One pole of a power module's supply, up to 63 A, has to branch into as many as five 20 A wires with 6.35 x 0.8 mm push-on terminals, whose sleeves are 9.3 mm wide and 6 mm thick. The part sits in a plastic cell 31.9 x 21.9 mm with walls 7 mm high, and an M6 screw at the cell's centre, the datum, clamps it beneath a lug 12 mm wide; the lug's barrel, 8.4 mm across, stands upright 11.7 mm along the cell from the screw, and the 12 mm screw head ends 6.8 mm above the part's clamped face. Three go into each module, 9,000 a year, for dry indoor use.

Tinned copper, 0.8 mm thick, makes the tabs and the bar in one piece, with no joint between them. At 9,000 a year a progressive die pays.

The strip is folded into a U with three tabs a side. That gives six, one more than needed. A pitch of 10.5 mm leaves 1.2 mm between sleeves and a length of 31.5 mm, which fits the cell.

The U is 17 mm wide. Its flat floor takes the 12 mm lug, and the sleeves stand 10.2 mm apart, so the 8.4 mm barrel passes with 0.9 mm on each side.

The tabs begin 8.5 mm above the underside. The screw head ends at 7.6 mm, so the sleeves pass over it, and over the cell's walls too.

At its root a tab has 6.35 x 0.8 = 5.1 mm², or 3.9 A/mm² at 20 A. Chamfered tips guide the terminals on, and a 1.7 mm hole catches their dimples.

The part in FreeCAD (millimetres):

```python
"""Bus comb."""

import FreeCAD as App
import Part
from FreeCAD import Vector

m6_clear = 6.6
tab_w, tab_t, tab_l, tab_chamfer, tab_hole, tab_hole_down = 6.35, 0.8, 8, 0.9, 1.7, 4
comb_w = 17
comb_h = 8.5
bus_comb = (3, 10.5)


def rounded_block(length, width, height, z, radius):
    """Block standing at z, its two long bottom edges rounded."""
    block = Part.makeBox(length, width, height, Vector(-length / 2, -width / 2, z))
    edges = [
        e
        for e in block.Edges
        if e.BoundBox.ZMax < z + 0.001 and e.BoundBox.YLength < 0.001
    ]
    return block.makeFillet(radius, edges)


def channel(length, width, height, t):
    """Channel of sheet t thick, bent to an inner radius of t."""
    outer = rounded_block(length, width, height, 0, 2 * t)
    inner = rounded_block(length, width - 2 * t, height, t, t)
    return outer.cut(inner)


def comb_length(tabs, pitch):
    return tabs * pitch


def make_comb(tabs, pitch):
    length, top = comb_length(tabs, pitch), comb_h + tab_l
    tab_x = [(i - (tabs - 1) / 2) * pitch for i in range(tabs)]

    half = tab_w / 2
    profile = [
        (-half, 0),
        (half, 0),
        (half, top - tab_chamfer),
        (half - tab_chamfer, top),
        (-half + tab_chamfer, top),
        (-half, top - tab_chamfer),
        (-half, 0),
    ]
    tab_face = Part.Face(Part.makePolygon([Vector(x, -comb_w, z) for x, z in profile]))
    tab_block = tab_face.extrude(Vector(0, 2 * comb_w, 0))
    tab_blocks = [tab_block.translated(Vector(x, 0, 0)) for x in tab_x]
    teeth = (
        Part.makeBox(length, 2 * comb_w, comb_h, Vector(-length / 2, -comb_w, 0))
        .multiFuse(tab_blocks)
        .removeSplitter()
    )

    tab_holes = [
        Part.makeCylinder(
            tab_hole / 2,
            2 * comb_w,
            Vector(x, -comb_w, top - tab_hole_down),
            Vector(0, 1, 0),
        )
        for x in tab_x
    ]
    screw_hole = Part.makeCylinder(m6_clear / 2, 2 * top, Vector(0, 0, -top))
    return (
        channel(length, comb_w, top, tab_t)
        .common(teeth)
        .cut(tab_holes + [screw_hole])
        .removeSplitter()
    )


result = make_comb(*bus_comb)
Part.show(result)
```
